A small dish rack stands on two of these, facing each other, and plates hang between them. Datum: the point on the worktop below the middle of the peg line; y runs along the rail, x towards the other rail, z up.

- Six upright pegs, 10 mm in diameter, at x = 0 and y = ±15, ±45 and ±75. Their lower ends stop at z = 5.
- Two crossbars of the same diameter, along x at y = ±60, z = 10. Their ends stop at x = 0.
- All these ends have a 1 mm bevel and are glued, with 60 mm³ of glue each.
- Plate rims rest on an edge at x = 15, z = 20.
- Each peg may be pushed sideways with 20 N at z = 120, or pulled up with 100 N.
- Room: 220 mm long, out to x = -25.
- At most 60 g.
- Wet kitchen, wiped and air dried.
- 20,000 a year, from a small woodenware works without special tooling.

The plate edge and the worktop set the height at 20 mm. I make the rail 30 mm wide and 195 mm long, in spruce with the grain lengthwise: about 107 cm³, or 48 g. Beech would weigh about 77 g.

The dowels sit in blind sockets of 10.1 mm, which leaves play for glue. Each is 16 mm deep for 15 mm of dowel, so surplus glue has a pocket. A 20 N push presses a peg socket's mouth with about 6.7 MPa, against some 17 MPa for dry softwood across the grain.

The crossbar sockets run past the peg line, but 4.9 mm of wood separates them from the peg sockets. Under a peg socket 4 mm remains, the thinnest place; behind a crossbar socket there is 14 mm.

The rail is sawn from planed strip and bored on a router in two set-ups, top and inner face. One socket size means one tool. The hole pattern is symmetric end for end, so one rail fits both sides. All outer edges are rounded 1 mm, so none is sharp to the hand.

The part in FreeCAD (millimetres):

```python
"""Rail. Origin in the middle of the underside, grain along y, inner face toward +x."""

import FreeCAD as App
import Part
from FreeCAD import Vector

RAIL_LENGTH = 195
RAIL_WIDTH = 30
RAIL_HEIGHT = 20
RAIL_EDGE_R = 1
PEGS_PER_RAIL = 6
PEG_PITCH = 30
CROSSBAR_PITCH = (PEGS_PER_RAIL - 2) * PEG_PITCH
CROSSBAR_Z = RAIL_HEIGHT / 2
DOWEL_BURIED = 15  # the socket's wall takes the bending
SOCKET_D = 10.1  # a stock drill that leaves play for the glue
GLUE_POCKET = 1  # under each buried end, for the glue and air that it pushes ahead
SOCKET_DEPTH = DOWEL_BURIED + GLUE_POCKET
PEG_YS = [(i - (PEGS_PER_RAIL - 1) / 2) * PEG_PITCH for i in range(PEGS_PER_RAIL)]
CROSSBAR_YS = [-CROSSBAR_PITCH / 2, CROSSBAR_PITCH / 2]

rail = Part.makeBox(
    RAIL_WIDTH, RAIL_LENGTH, RAIL_HEIGHT, Vector(-RAIL_WIDTH / 2, -RAIL_LENGTH / 2, 0)
)  # plain underside
rail = rail.makeFillet(RAIL_EDGE_R, rail.Edges)

# Peg sockets in the top
sockets = [
    Part.makeCylinder(SOCKET_D / 2, SOCKET_DEPTH, Vector(0, y, RAIL_HEIGHT), Vector(0, 0, -1))
    for y in PEG_YS
]

# Crossbar sockets in the inner face
sockets += [
    Part.makeCylinder(
        SOCKET_D / 2, SOCKET_DEPTH, Vector(RAIL_WIDTH / 2, y, CROSSBAR_Z), Vector(-1, 0, 0)
    )
    for y in CROSSBAR_YS
]

result = rail.cut(sockets)
Part.show(result)
```
